Turned by hand from under a mower, this part raises and lowers the blade unit and holds it there. Datum: the knob's lower face, z up along the axis.
- Knob: 8.03 mm bore, z 0 to 11.8; 3 mm cross pin at z 8
- Housing floor: z 12 to 15, 8.2 mm hole with a lead-in at the top; no water may pass
- Nut in the blade unit: M8 × 1.25, 14 mm long, moving between z 34–48 and z 79–93
- Top plate: z 105 to 108, 6.3 mm hole
- Carries the 2 kg blade unit, whose weight the floor must take
- Hand torque up to 2 N·m against the end stops
- The setting must not creep under vibration
- Wet grass below, grease above
- 3,000 a year

The part is long, thin and round with wet grass at one end, so I turn it from 303 stainless, which cuts freely and resists rust. 

The M8 thread runs from z 32 to 104 and covers the nut at both ends of its travel. Its lead angle is about 3°, less than the friction angle even when greased, so the weight can't turn it. An O-ring in the floor's hole adds drag against vibration and keeps water out: 1 mm cord in a gap of 0.8 mm, a 20% squeeze. 

Just above the floor, an E-clip in a 6 mm groove rests on the plastic and carries the weight. That groove, the thinnest section below the nut, sees 16 × 2000 / (π × 6³) = 47 MPa of shear at 2 N·m, well within the steel. Against the upper stop, the same torque presses clip and floor with about 2000 / (0.2 × 8) = 1,250 N, which has to be tested.

A 6 mm pivot at the top turns in the plate.

The part in build123d (millimetres):

```python
"""Height screw. M8, which locks itself; the drag of its O-ring keeps the setting when the mower shakes."""

from collections import namedtuple
from build123d import *

Via = namedtuple("Via", "x y")  # a point of an outline through which that side bows as an arc
CUT = Mode.SUBTRACT
WALL = 3
RING_GROOVE = (6.6, 1.5)
GUIDE_FLOOR = 110
BLADE_Z = 50
CUT_HEIGHTS = (20, 65)
GUIDE_TOP = 188
SPINDLE_END = 98
KNOB_PIN_Z = 106
BRIDGE_Z = GUIDE_TOP + CUT_HEIGHTS[1] - BLADE_Z


def outline(*points):
    """A closed face through corners (x, y) or (x, y, radius)."""
    if sum(a[0] * b[1] - a[1] * b[0] for a, b in zip(points, points[1:] + points[:1])) < 0:
        points = points[::-1]
    corners = [(k, p) for k, p in enumerate(points) if not isinstance(p, Via)]
    with BuildSketch() as sketch:
        with BuildLine():
            for (k, start), (_, end) in zip(corners, corners[1:] + corners[:1]):
                between = points[(k + 1) % len(points)]
                if isinstance(between, Via):
                    ThreePointArc(start[:2], tuple(between), end[:2])
                else:
                    Line(start[:2], end[:2])
        make_face()
        for _, corner in corners:
            if len(corner) == 3 and corner[2] > 0:
                fillet(sketch.vertices().sort_by_distance((*corner[:2], 0))[0], corner[2])
    return sketch.face()


def turned(*profile):
    """A profile of (radius, z) revolved about z."""
    with BuildPart() as body:
        revolve(Plane.XZ * outline(*profile), Axis.Z)
    return body.solid()


def tube(bore, d, z0, z1):
    return turned((bore / 2, z0), (d / 2, z0), (d / 2, z1), (bore / 2, z1))


SPINDLE_CLIP = GUIDE_FLOOR + WALL - SPINDLE_END
SPINDLE_THREAD = (32, BRIDGE_Z - 1 - SPINDLE_END)
SPINDLE_PROFILE = [(0, 0), (3.6, 0), (4, 0.4), (4, SPINDLE_THREAD[1] - 1), (3, SPINDLE_THREAD[1]), (3, SPINDLE_THREAD[1] + 6.6), (2.6, SPINDLE_THREAD[1] + 7), (0, SPINDLE_THREAD[1] + 7)]
SPINDLE_SEAL = SPINDLE_CLIP - 2.4
SPINDLE_GROOVES = [(6, SPINDLE_CLIP, 0.8), (RING_GROOVE[0], SPINDLE_SEAL, RING_GROOVE[1]), (6.2, SPINDLE_THREAD[0] - 3.15, 3.15)]  # diameter, from, width: the E-clip's, the O-ring's, the thread's relief


def cross_hole(d, z):
    return Pos(0, 0, z) * Rot(0, 90, 0) * tube(0, d, -30, 30)


with BuildPart() as screw:
    add(turned(*SPINDLE_PROFILE))
    add([tube(d, 10, z, z + width) for d, z, width in SPINDLE_GROOVES] + [cross_hole(3, KNOB_PIN_Z - SPINDLE_END)], mode=CUT)

result = screw.part
```
